- A coloured trim for the right flank of a pool robot. It hides three screws of the side cover and must come off, undamaged, to reach them.
- Datum: on the floor midway between the axles; positions as (back, up) in mm, minus is ahead.
- Side cover: flat face from -110 to 118 and 8.5 to 165.5 high, cut by wheel arches of radius 82.5 about (±155, 87).
- Screws: (-70, 136), (22, 134), (57, 88).
- Holes in the cover for holding it: 6 mm across at their inner end, 10 deep and open behind, at (-88, 149), (-14, 149), (50, 120), (72, 48).
- A hollow in the cover starts along (-6, 119.5), (9, 116), (26, 103), (52, 67), (72, 29); leave it open.
- Sensor window: 31 x 16 mm about (-42, 127.5), 1.5 proud; keep clear.
- Sun and chlorinated water. 20,000 a year.

This trim has to hold under water yet prise off for service, so it snaps on. Four split pegs, 5.8 mm across, pass the cover's holes and catch 10 mm down. Each leg is 1.3 mm thick and bends 0.7 mm for its barb: a strain of 1.5 x 1.3 x 0.7/10² = 1.4%, which ASA takes at an occasional service: its limit is some 1.9% for a single snap and 1.1% for frequent ones. The backs of the barbs rise 0.8 mm over 0.8 mm, at 45°, so that a steady pull releases them: they would lock only at a friction of 0.8/0.8 = 1. Backs that rise over 0.4 mm, 63° from the pull, lock once friction reaches 0.4/0.8 = 0.5, as it does between ASA and ASA.

The plate is 1.8 mm thick. It runs from the front along the cover's top, then curves down to the tail between the hollow and the rear wheel arch, and so lies over all three screws. Its lower edge follows the hollow's edge. A notch in that edge, 32 mm wide and 16.5 high, clears the sensor's window, whose face then lies 0.3 mm below the trim and is less easily scratched.

ASA keeps its colour in the sun. It is injection moulded with the parting at the flat back; slides form the pegs.

CAD program (CadQuery, mm):

```python
"""Right sweep."""

import cadquery as cq

RIGHT = (-1, 0, 0)
ASTERN = (0, 1, 0)
FAR = 400
WALL = 3.5
THIN = 2
SLIP = 0.2
AXLE_Y, AXLE_Z = 155, 87
COVER_X, COVER_H, ARCH_R, SWEEP_T = 190, 157, 82.5, 1.8
SWEEP_TOP = [(-6, 165.5), (11, 161), (40, 141), (70, 117), (86, 98)]
SWEEP_UNDER = [(-6, 119.5), (9, 116), (26, 103), (52, 67), (72, 29)]
SWEEP_FRONT = -110
SWEEP_TAIL = (118, 9.5)
SIDE_EYE, WINDOW_W, WINDOW_H = (-42, 127.5), 31, 16
SWEEP_PEGS, SWEEP_PEG_D, SWEEP_CATCH, SWEEP_BARB = [(-88, 149), (-14, 149), (50, 120), (72, 48)], 6, 10, 0.7  # split pegs


def rounded_plate(y, z, width, height):
    return (
        cq.Workplane("YZ", origin=(COVER_X, y, z))
        .rect(width, height)
        .extrude(SWEEP_T)
        .edges("|X")
        .fillet(3)
    )


def side_outline():
    arches = (
        cq.Workplane("YZ", origin=(COVER_X, 0, 0))
        .pushPoints([(-AXLE_Y, AXLE_Z), (AXLE_Y, AXLE_Z)])
        .circle(ARCH_R)
        .extrude(SWEEP_T)
    )
    return rounded_plate(
        (SWEEP_TAIL[0] + SWEEP_FRONT) / 2, AXLE_Z, SWEEP_TAIL[0] - SWEEP_FRONT, COVER_H
    ).cut(arches)


def sweep_peg():
    """A split peg along z, from the plate's back at z = 0; the backs of its barbs slope at 45°, so that a steady pull releases them."""
    r, barb, tip = (SWEEP_PEG_D - SLIP) / 2, SWEEP_PEG_D / 2 + SWEEP_BARB, SWEEP_CATCH + WALL
    return (
        cq.Workplane("XZ")
        .polyline([(0, 0), (r, 0), (r, SWEEP_CATCH), (barb, SWEEP_CATCH + 0.8), (barb, SWEEP_CATCH + 1.2), (r - 0.3, tip), (0, tip)])
        .close()
        .revolve(360, (0, 0, 0), (0, 1, 0))
        .intersect(cq.Workplane().box(FAR, 2 * THIN, FAR))
        .cut(cq.Workplane().box(2 * (r - 1.3), FAR, FAR))
    )


def make_left_sweep():
    under = (
        cq.Workplane("YZ", origin=(COVER_X, 0, 0))
        .spline(SWEEP_UNDER, tangents=[(1, 0), (0.35, -1)])
        .lineTo(SWEEP_TAIL[0], AXLE_Z - COVER_H / 2)
        .lineTo(-AXLE_Y, AXLE_Z - COVER_H / 2)
        .lineTo(-AXLE_Y, SWEEP_UNDER[0][1])
        .close()
        .extrude(SWEEP_T)
    )
    sweep = (
        cq.Workplane("YZ", origin=(COVER_X, 0, 0))
        .spline(SWEEP_TOP, tangents=[(1, 0), (0.6, -1)])
        .lineTo(AXLE_Y, AXLE_Z)
        .lineTo(AXLE_Y, AXLE_Z - COVER_H / 2)
        .lineTo(-AXLE_Y, AXLE_Z - COVER_H / 2)
        .lineTo(-AXLE_Y, SWEEP_TOP[0][1])
        .close()
        .extrude(SWEEP_T)
        .cut(under)
        .cut(rounded_plate(SIDE_EYE[0], SIDE_EYE[1] - 2, WINDOW_W + 1, WINDOW_H + 5))
        .intersect(side_outline())
    )
    peg = sweep_peg().val()
    for y, z in SWEEP_PEGS:
        place = cq.Location(cq.Plane((COVER_X, y, z), ASTERN, RIGHT))
        sweep = sweep.union(cq.Workplane(obj=peg.moved(place)))
    return sweep


result = make_left_sweep().mirror("YZ")
```
